In a camera gimbal motor this part clamps two bearing inner rings with 0.9 kN and carries the holder of a sensor magnet, whose field it must not draw away. With heights from the motor's mounting face, the lower ring's face lies at 8.6 mm, 15 mm inside and 16.7 mm outside with a fixed shield just beyond; the hub within it is threaded M11 × 0.5 from 9.1 to 12 mm, and nothing may pass 12 mm. The holder is 8.76 mm across, enters by 2.7 mm and seats at 6.1 mm; a fixed board lies at 5 mm, the surrounding bore is 21.4 mm, assembly is from the board's side, and 5,000 are needed a year.

A flanged screw does both jobs. Ordinary steel would draw the sensor magnet's field, so I turn it from stainless 303, which is nearly non-magnetic and cuts cleanly.

The flange is 16.5 mm across, so it presses on the inner ring and stays inside its 16.7 mm edge. It is 2.5 mm thick, from 8.6 down to 6.1 mm, where the holder seats. The bore is 8.8 mm right through, which leaves 0.02 mm a side for adhesive.

A relief 10.3 mm across and 0.9 mm long lets the thread run out before the flange. It is the weakest section: 0.9 kN over 22.5 mm² is 40 MPa. The thread above it is 2.5 mm long.

The clamping force takes 0.2 × 0.011 × 900 = 2 N m. Two 1.5 mm holes on a 13.4 mm circle take a pin driver, at 150 N a pin. A raised hexagon would have to fit in the 1.1 mm between flange and board.

The part in FreeCAD (millimetres):

```python
"""Hollow shaft. Screwed into the hub with thread lock: its flange clamps the inner rings, and it carries the magnet holder."""

import math
import FreeCAD as App
import Part
from FreeCAD import Vector

RECESS_Z = 12
LEAD_IN, EDGE = 0.3, 0.15  # chamfers of fits and of plain edges
LOWER_Z = 8.6
SHAFT_D = 11
SHAFT_BORE = 8.8
RELIEF_D = 10.3
RELIEF_W = 0.9
SHAFT_Z, FLANGE_D, DRIVE_PCD, DRIVE_HOLES, DRIVE_HOLE = 6.1, 16.5, 13.4, 2, 1.5  # holes for a two-pin driver


def half_section(outline):
    """The face to revolve about z, from (diameter, z) corners."""
    points = [Vector(d / 2, 0, z) for d, z in outline]
    return Part.Face(Part.makePolygon(points + points[:1]))


def chamfered(corners):
    """An outline of (diameter, z) from square corners; a third number breaks that corner at 45 degrees."""
    outline = []
    for k, (d, z, *size) in enumerate(corners):
        if not size:
            outline.append((d, z))
            continue
        for to_d, to_z, *_ in (corners[k - 1], corners[(k + 1) % len(corners)]):
            step = size[0] / math.hypot((to_d - d) / 2, to_z - z)
            outline.append((d + (to_d - d) * step, z + (to_z - z) * step))
    return outline


relief_top = LOWER_Z + RELIEF_W
shaft = half_section(chamfered([
    (SHAFT_BORE, RECESS_Z, EDGE), (SHAFT_D, RECESS_Z, LEAD_IN), (SHAFT_D, relief_top), (RELIEF_D, relief_top), (RELIEF_D, LOWER_Z),
    (FLANGE_D, LOWER_Z), (FLANGE_D, SHAFT_Z, EDGE), (SHAFT_BORE, SHAFT_Z, LEAD_IN)])).revolve(Vector(0, 0, 0), Vector(0, 0, 1), 360)
for k in range(DRIVE_HOLES):
    angle = 2 * math.pi * k / DRIVE_HOLES
    position = Vector(DRIVE_PCD / 2 * math.cos(angle), DRIVE_PCD / 2 * math.sin(angle), SHAFT_Z)
    shaft = shaft.cut(Part.makeCylinder(DRIVE_HOLE / 2, LOWER_Z - SHAFT_Z, position))

result = shaft
Part.show(result)
```
